First gear of a hoist gearbox, fitted straight onto the motor. Lengths are from the motor's flange face, which is also the shaft's shoulder.

- Shaft: 42 diameter, 110 long, with a 12 × 8 key 90 long that stands 3 proud, and an M16 thread in its end.
- It drives a wheel of 97 teeth, module 3, 20°, at a centre distance of 186. The wheel's teeth lie between 38 and 76.
- Torque is 85 N m rated; a slip clutch limits it to 240 N m. Speed is 1,460 rpm, in both directions.
- The motor is fitted with this gear already on it, through a hole of 94 in the gearbox cover.
- Oil bath, with shock loads when the hoist jams.
- 60 a year.

The centre distance fixes 27 teeth, with a tip diameter of 87. That passes the cover's hole with 3.5 mm all round.

At 240 N m the tooth force is 240 / 0.0405 = 5.9 kN. Over the wheel's 38 mm the root sees 5,900 / (38 × 3 × 0.35) = 148 MPa, modest for case-hardened 16MnCr5. The teeth are 41 wide, so they overlap the wheel at both ends and small errors in position don't matter.

The hub is 68 in diameter and runs the whole shaft, 112 long. It rests on the shoulder and stands 2 mm past the shaft's end, so a washer and the M16 bolt clamp it without spacers. The key's full length then works, at about 50 MPa.

It is turned, broached, hobbed and hardened, and the bore is ground last.

The model, in CadQuery:

```python
"""Motor pinion."""

import math
import cadquery as cq

FIRST_STAGE = (3, 27, 97)
BACKLASH = 0.15
MOTOR_Y = 160
BEARING_Y = (196, 306)
PINION_Y = (237, 304)
MOTOR_KEY = (12, 8, 90, 5)
MOTOR_SHAFT = (42, 110)


def polar(r, angle, about=(0, 0)):
    return about[0] + r * math.cos(math.radians(angle)), about[1] + r * math.sin(math.radians(angle))


def gear_teeth(plane, module, teeth):
    """An involute wheel of 20 degrees on the workplane, with a tooth on +X."""
    pitch, base = module * teeth / 2, module * teeth / 2 * math.cos(math.radians(20))
    involute = lambda r: math.degrees(math.tan(math.acos(base / r)) - math.acos(base / r))
    half = lambda r: math.degrees((math.pi * module / 2 - BACKLASH) / 2 / pitch) + involute(pitch) - involute(max(r, base))
    corner, tip = 0.2 * module, pitch + module
    sunk, land = 1.25 * module - corner, 0.19 * module + BACKLASH / 2

    def root(slope):
        """Radius, and angle from the tooth's middle, of the root that the hob's corner leaves."""
        run = sunk * math.tan(math.radians(slope))
        x, y = polar(corner, slope - 90, (run, pitch - sunk))
        return math.hypot(x, y), 180 / teeth - math.degrees(math.atan2(x, y) - (run - land) / pitch)

    foot = max(root(70)[0], base)
    flank = [root(slope) for slope in (0, 25, 45, 60)] + [(r, half(r)) for r in (foot, (3 * foot + tip) / 4, (2 * foot + tip) / 3, (foot + 2 * tip) / 3, tip)]
    tooth = [(flank[0][0], 180 / teeth), *flank, (tip, 0), *[(r, -angle) for r, angle in reversed(flank)]]
    points = [polar(r, 360 * k / teeth - angle) for k in range(teeth) for r, angle in tooth]
    wheel = plane.moveTo(*points[-1])
    for k in range(1, len(points), 2):
        wheel = wheel.threePointArc(points[k - 1], points[k])
    return wheel.close()


def keyway_to(d, key):
    """From the axis to the roof of a hub's keyway."""
    return d / 2 - key[3] + key[1] + 0.3


LAY_WHEEL_Y = (BEARING_Y[0], PINION_Y[0])
PINION_HUB, PINION_L = 68, MOTOR_SHAFT[1] + 2

wheel = gear_teeth(
    cq.Workplane("XY").workplane(offset=LAY_WHEEL_Y[0] - MOTOR_Y), *FIRST_STAGE[:2]
).extrude(LAY_WHEEL_Y[1] - LAY_WHEEL_Y[0])

keyway = cq.Workplane("XY").box(
    keyway_to(MOTOR_SHAFT[0], MOTOR_KEY), MOTOR_KEY[0], PINION_L, centered=(False, True, False)
)

pinion = (
    cq.Workplane("XY")
    .circle(PINION_HUB / 2)
    .extrude(PINION_L)
    .edges("%CIRCLE")
    .chamfer(1)
    .union(wheel)
    .faces(">Z")
    .workplane()
    .hole(MOTOR_SHAFT[0])
    .faces("<Z or >Z")
    .edges(cq.selectors.RadiusNthSelector(0))
    .chamfer(1)
    .cut(keyway)
)

result = pinion
```
